- Job: half of a split clamp that holds a drone's arm tube between two hub plates. Two identical halves face each other across the tube.
- Tube: 25 mm outside, its axis midway between plates 34 mm apart.
- Screws: two M3, square to the plates, 16.5 mm either side of the tube's axis. Some have their 5.5 mm heads directly on this part.
- Some halves also hold a 3 x 6 mm dowel on the centreline. It enters a 3.1 mm hole in the 1 mm tube wall and fixes the arm's length and angle.
- Three clamps hold each fixed arm, at 0, 46 and 68 mm along it. The motor lifts 21 N at 355 mm.
- A landing leg hangs on some of the screws and can put about 0.5 kN into each.
- Room along the tube: 12 mm.
- Dry outdoor use; 1,440 a year.

If the outer two clamps alone take the arm's moment, each sees about 21 x 309 / 22 = 300 N, or 150 N a screw. The leg's 0.5 kN a screw is more, and sets the sizes. Under a 5.5 mm head round a 3.4 mm hole, 0.5 kN gives about 34 MPa, which 6061-T6 bears easily.

The part is a milled arch 8 mm thick and 41 mm wide. That width puts each screw hole midway between bore and outer edge, with 2.3 mm of metal on both sides. The bore is the tube's own 25 mm. Each half stops 0.25 mm short of the tube's centre, so the pair grips the tube before the halves can touch.

The crown is 4.5 mm thick, enough to hold the dowel in a 2.98 mm reamed press fit while its tip passes through the tube wall. Every half gets that hole, so there is only one part to make and stock. The whole outline, with 0.5 mm chamfers, is cut from one side; the other side is faced and the holes are drilled in a jig.

CAD program (build123d, mm):

```python
"""Clamp half. The tube runs along x. A dowel in the seat sets the arm's length and keeps its motor upright."""

from build123d import *

M3_CLEAR = 3.4
LEAD_IN = 0.5
PIN_PRESS = 0.02
TUBE_D = 25
HUB_GAP = 34
CLAMP_W = 41
CLAMP_T = 8
CLAMP_PITCH = 33
CLAMP_GAP = 0.25
DOWEL_D = 3
LOW = (Align.CENTER, Align.CENTER, Align.MIN)
CUT = Mode.SUBTRACT


def holes(d, depth, at, along=(0, 0, -1), core=0):
    """Cuts a hole at each mouth; with core it is a blind thread, whose drill goes on for 1.5."""
    for mouth in at:
        with Locations(Plane(origin=mouth, z_dir=along)):
            Cylinder(d / 2, depth, align=LOW, mode=CUT)
            if core:
                Cylinder(core / 2, depth + 1.5, align=LOW, mode=CUT)


with BuildPart() as half:
    with BuildSketch(Plane.YZ) as section:
        with Locations((0, CLAMP_GAP)):
            Rectangle(CLAMP_W, HUB_GAP / 2 - CLAMP_GAP, align=(Align.CENTER, Align.MIN))
        Circle(TUBE_D / 2, mode=CUT)
        chamfer(section.vertices(), LEAD_IN)
    extrude(amount=CLAMP_T / 2, both=True)
    holes(M3_CLEAR, HUB_GAP / 2, [(0, side * CLAMP_PITCH / 2, HUB_GAP / 2) for side in (1, -1)])
    holes(DOWEL_D - PIN_PRESS, HUB_GAP / 2, [(0, 0, HUB_GAP / 2)])

result = half.part
```
